- The cap that a child presses to switch a toy on and off.
- Sits on the 2.0 mm square stem of a latching switch; the stem's top is 2.7 mm above the box's roof.
- Passes through a round hole of 5.2 mm in the roof. A collar round the hole stands 1 mm high.
- Travel 2 mm. The switch's body lies 2.3 mm below the roof's top face.
- Must stay on the stem in play, and must still stand above the collar when pressed.
- Pushed on by hand in the factory, without glue.
- 50,000 needed a year.

The cap is 4.6 mm across, which leaves 0.3 mm all round in the hole. It is 3.7 mm high with a 1 mm roof over the stem, so its top stands 3.7 mm above the box. Pressed by 2 mm it still stands 0.7 mm above the collar, and its lower edge stays 0.3 mm clear of the switch.

The socket is 2.06 mm square and slips over the stem. Four ribs, 0.5 mm wide, narrow it to 1.93 mm and do the gripping. A plain square socket that tight would press on all its faces and strain the corners, where the wall is only about 0.8 mm.

I mould it in polycarbonate, which creeps little; whether the thin wall bears that constant strain without cracking is to be tested. The core forms the socket, and the gate sits at the open end, out of sight.

The part in OpenSCAD (millimetres):

```openscad
// Button.

$fn = 96;

DRAFT = 1;
RIB_W = 0.5;  // ribs in a socket with flats, and the play beside them
RIB_PLAY = 0.06;
BUTTON_GRIP = 0.07;
SWITCH_STEM = 2;
BUTTON_D = 4.6;
BUTTON_H = 3.7;
BUTTON_FILLET = 0.4;
eps = 0.01;


// Diameter d on z = 0, narrower toward the top, with its top edge rounded.
module drafted_disc(d, h, fillet, taper = DRAFT) {
    steps = 24;
    arc_z = h - fillet;
    arc_r = d / 2 - arc_z * tan(taper) - fillet / cos(taper);
    rotate_extrude()
        polygon([
            [0, 0],
            [d / 2, 0],
            for (i = [0:steps])
                let (a = taper + (90 - taper) * i / steps)
                    [arc_r + fillet * cos(a), arc_z + fillet * sin(a)],
            [0, h]
        ]);
}


// only the four ribs grip the switch's stem
module socket() {
    difference() {
        square(SWITCH_STEM + RIB_PLAY, center = true);
        for (a = [0:90:270])
            rotate(a)
                translate([(SWITCH_STEM - BUTTON_GRIP) / 2, -RIB_W / 2])
                    square(RIB_W);
    }
}


difference() {
    drafted_disc(BUTTON_D, BUTTON_H, BUTTON_FILLET);
    translate([0, 0, -eps])
        linear_extrude(BUTTON_H - 1 + eps)
            socket();
}
```
